Sample tubes of 13 × 75 mm with round bottoms are heated to up to 150 °C in this loose block, of the standard outside size 76 × 95 × 51 mm, which must hold at least 18 of them and a glass thermometer of up to 7 mm. It stands by its own weight on the flat floor of a heated bay, 153 × 96 mm for two blocks, and a cover's underside is 28 mm above its top. A lifting rod with an M5 thread 8 mm long and a 5.5 mm shoulder screws into the top to carry it out hot; it is washed and autoclaved, and 6,000 are needed a year.

Heat has to spread quickly and evenly, so the block is solid 6061 aluminium, milled from bar and drilled.

Twenty bores fit in a grid of 4 × 5 at 19 × 18.5 mm, which leaves at least 5.2 mm between bores and 2.8 mm at the edge. They are 13.3 mm across, 0.3 mm over the tube, for a thin air gap and an easy slide. They go 47.5 mm deep plus the drill's point, which leaves 1.1 mm of floor. A tube then stands 25.5 mm out, enough to grip and still under the cover.

The M5 hole cannot sit at the centre: two bores there would leave a wall of 0.3 mm. It goes 9.25 mm to one side, between four bores, with 4 mm of wall, and the block must be steadied as it hangs. A 5.1 mm counterbore clears the thread's run-out, so the rod's shoulder seats. The 7.2 mm thermometer hole mirrors it. The mouths of the tube and thermometer holes and the edges round top and bottom are chamfered 0.5 mm.

The model, in OpenSCAD:

```openscad
// Block.

$fn = 96;

BLOCK = [76, 95, 51];
CHAMFER = 0.5;
BORE_D = 13.3;
BORE_DEPTH = 47.5;
BORE_PITCH = [19, 18.5];
BORE_COUNT = [4, 5];
LIFT_Y = 9.25;
LIFT_D = 5;
LIFT_CORE = 4.2;
LIFT_DEPTH = 10;
LIFT_DRILL = 13;
LIFT_MOUTH = [5.1, 1.6];  // clears the run-out of the lifter's thread, so that its shoulder seats
PROBE_Y = -9.25;
PROBE_D = 7.2;  // for glass thermometers to 7
DRILL_POINT = 140;
eps = 0.01;

// What a drill takes out below z = 0; thread is the diameter and depth of a tap.
module drilling(d, depth, thread = undef, mouth = 0) {
    r = (thread ? thread[0] : d) / 2;
    rotate_extrude()
        polygon([
            [0, eps],
            [r + mouth, eps],
            [r + mouth, 0],
            if (mouth > 0) [r, -mouth],
            if (thread) [r, -thread[1]],
            if (thread) [d / 2, -thread[1]],
            [d / 2, -depth],
            [0, -depth - drill_tip(d)]
        ]);
}

function drill_tip(d) = d / 2 / tan(DRILL_POINT / 2);

// Chamfered along the top and bottom edges; the upright edges stay sharp.
module blank() {
    hull() {
        translate([-BLOCK[0] / 2, -BLOCK[1] / 2, -BLOCK[2] + CHAMFER])
            cube([BLOCK[0], BLOCK[1], BLOCK[2] - 2 * CHAMFER]);
        translate([-BLOCK[0] / 2 + CHAMFER, -BLOCK[1] / 2 + CHAMFER, -BLOCK[2]])
            cube([BLOCK[0] - 2 * CHAMFER, BLOCK[1] - 2 * CHAMFER, BLOCK[2]]);
    }
}

module block() {
    difference() {
        blank();
        for (i = [0 : BORE_COUNT[0] - 1], j = [0 : BORE_COUNT[1] - 1])
            translate([(i - (BORE_COUNT[0] - 1) / 2) * BORE_PITCH[0],
                       (j - (BORE_COUNT[1] - 1) / 2) * BORE_PITCH[1], 0])
                drilling(BORE_D, BORE_DEPTH, mouth = CHAMFER);
        translate([0, PROBE_Y, 0])
            drilling(PROBE_D, BORE_DEPTH, mouth = CHAMFER);
        translate([0, LIFT_Y, 0]) {
            drilling(LIFT_CORE, LIFT_DRILL, [LIFT_D, LIFT_DEPTH]);
            translate([0, 0, -LIFT_MOUTH[1]])
                cylinder(d = LIFT_MOUTH[0], h = LIFT_MOUTH[1] + eps);
        }
    }
}

block();
```
